Under the upper tray of a waiter robot sit steel supports, leads and sensors. A pan hides them from guests, who take dishes from a lower tray beneath.

Datum: spine centre line at floor level; front is −y.

- The upper tray's skirt ends at height 915. Inside it is 474 wide, with its front at y = −561. The tray's floor has its underside at 925.
- The lower tray's back wall rises to 824 at y = −275.
- Two support flanges slope down 5° to the rear. Their M4 threads open at the underside at x = ±163, y = −440 and −380, heights 848 and 842, and are reached from below.
- The supports' outer faces are at x = ±183. A 16 mm bar enters each from the side at y = −330, height 854.
- Two 12 mm sensors, 240 apart, look forward and 10° down. Their wedge rings make up 25°.
- Leads and supports enter from behind.
- Wiped daily; 200 a year.

The pan only hides and holds two light sensors, so 3 mm ABS, vacuum formed, is enough. It is open at the top and rear, and its sides lean out by 18°, so it draws off the tool easily.

The front face leans 35° from vertical. That is the 25° of the wedge rings plus the sensors' 10° dip. The floor slopes with the flanges, from height 850 in front to 828 at the rear, and so passes over the lower tray's back wall.

The upper edge ends at 923: 8 mm up inside the tray's skirt, so no gap shows, and 2 mm below its floor.

All holes are drilled in a jig: four of 5.5 mm for the screws, two of 12.5 mm along the sensors' axes, and an 18 mm hole in each side that clears the bar by 1 mm. The bars come in sideways after the pan is fitted, so closed holes will do.

CAD program (build123d, mm):

```python
"""Tray pan."""

import math
from build123d import *

RIGHT, LEFT = FRONT, BACK = SIDES = (-1, 1)
DOWN = (Align.CENTER, Align.CENTER, Align.MAX)
CLEAR = {3: 3.4, 4: 4.5, 5: 5.5, 6: 6.6, 8: 9}  # ISO 273, medium
WALL = 3
FULL = 0.1
SHOULDER_Z = 1083
ARM_X, UPPER_LEAN, FOREARM_FALL = 247, 30, 8
ELBOW_START, ELBOW_R, ELBOW_BEND = 200, 60, 90 - UPPER_LEAN - FOREARM_FALL
BAR_RUN = (327, 443)
BAR_D = 16
UPPER_TRAY_Z = (915, 940)
PAN_HALF, PAN_FRONT, PAN_ROUND = (214, 193), (-540, -495), 10  # at the tray's edge and at the bottom
PAN_BOTTOM = (850, 828)  # in front and behind
PAN_TOP, PAN_REAR = 923, -258
EYE_X = 120
EYE_Z = 879
EYE_D = 12
EYE_L = 32
EYE_DIP = 10
EYE_HOLE = EYE_D + 0.5
WEDGE_T = 5.5
SUPPORT_X = 183
SUPPORT_SCREW_X = 163
PAN_SCREWS_Y = (-440, -380)


def tan(degrees):
    return math.tan(math.radians(degrees))


def along_arm(run):
    """The place that lies so far down the robot's arm, which bends at the elbow and carries the bars."""
    turn = min(max(run - ELBOW_START, 0) / ELBOW_R, math.radians(ELBOW_BEND))
    return Pos(-ELBOW_R, 0, ELBOW_START) * Rot(0, -math.degrees(turn), 0) * Pos(ELBOW_R, 0, run - ELBOW_START - turn * ELBOW_R)


def block(x=(-999, 999), y=(-999, 999), z=(-999, 1999)):
    """A box between pairs of coordinates."""
    return Solid.make_box(*(abs(b - a) for a, b in (x, y, z)), Plane((min(x), min(y), min(z))))


def drill(d, depth):
    """A hole from the present places down."""
    Cylinder(d / 2, depth, align=DOWN, mode=Mode.SUBTRACT)


def pierce(d):
    """A hole through a shell at the present places."""
    Cylinder(d / 2, 4 * WALL, mode=Mode.SUBTRACT)


ARMS = [Plane((side * ARM_X, 0, SHOULDER_Z), x_dir=(0, side, -side * tan(UPPER_LEAN)), z_dir=(0, -tan(UPPER_LEAN), -1)).location for side in SIDES]  # y outward
BARS = [(ARMS[1] * along_arm(run)).position for run in BAR_RUN]
BAR_ENDS = [Plane((side * SUPPORT_X, bar.Y, bar.Z), z_dir=(side, 0, 0)).location for side in SIDES for bar in BARS]
PAN_FACE = Plane((0, PAN_FRONT[1], PAN_BOTTOM[0]), x_dir=(1, 0, 0), z_dir=(0, PAN_BOTTOM[0] - UPPER_TRAY_Z[0], PAN_FRONT[0] - PAN_FRONT[1]))
PAN_FLOOR = Plane((0, PAN_FRONT[1], PAN_BOTTOM[0]), x_dir=(-1, 0, 0), z_dir=(0, PAN_BOTTOM[1] - PAN_BOTTOM[0], PAN_FRONT[1] - PAN_REAR))
PAN_SIDES = [Plane((side * PAN_HALF[1], 0, PAN_BOTTOM[0]), z_dir=(side * (UPPER_TRAY_Z[0] - PAN_BOTTOM[0]), 0, PAN_HALF[1] - PAN_HALF[0])) for side in SIDES]
PAN_BOLTS = [PAN_FLOOR.location * Pos(-side * SUPPORT_SCREW_X, y - PAN_FRONT[1], 0) for side in SIDES for y in PAN_SCREWS_Y]
WEDGE_ANGLE = PAN_FACE.z_dir.get_angle(Vector(0, -1, 0)) - EYE_DIP
EYE_HOLES = [PAN_FACE.location * Pos(side * EYE_X, (EYE_Z - PAN_BOTTOM[0]) / PAN_FACE.y_dir.Z, 0) * Rot(-WEDGE_ANGLE, 0, 0) for side in SIDES]
EYES = [at * Pos(0, 0, WEDGE_T + 2 * FULL) for at in EYE_HOLES]


def pan_body(inset):
    """The pan under the upper tray as a solid, running on above and behind."""
    top, rear = PAN_TOP + 12, PAN_REAR + 25
    with BuildPart() as pan:
        add(block(y=(-999, rear), z=(0, top)))
        for wall in (PAN_FACE, PAN_FLOOR, *PAN_SIDES):
            split(bisect_by=wall.offset(-inset), keep=Keep.BOTTOM)
        fillet([e for e in pan.edges() if e.center().Z < top - 1 and e.center().Y < rear - 1], PAN_ROUND - inset)
    return pan.part


with BuildPart() as pan:
    add(pan_body(0))
    add(block(y=(-999, PAN_REAR), z=(0, PAN_TOP)), mode=Mode.INTERSECT)
    add(pan_body(WALL), mode=Mode.SUBTRACT)
    with Locations(*PAN_BOLTS):
        pierce(CLEAR[4] + 1)
    with Locations(*EYES):
        drill(EYE_HOLE, EYE_L / 2)
    with Locations(BAR_ENDS[1]):
        Hole((BAR_D + 2) / 2)

result = pan.part
```
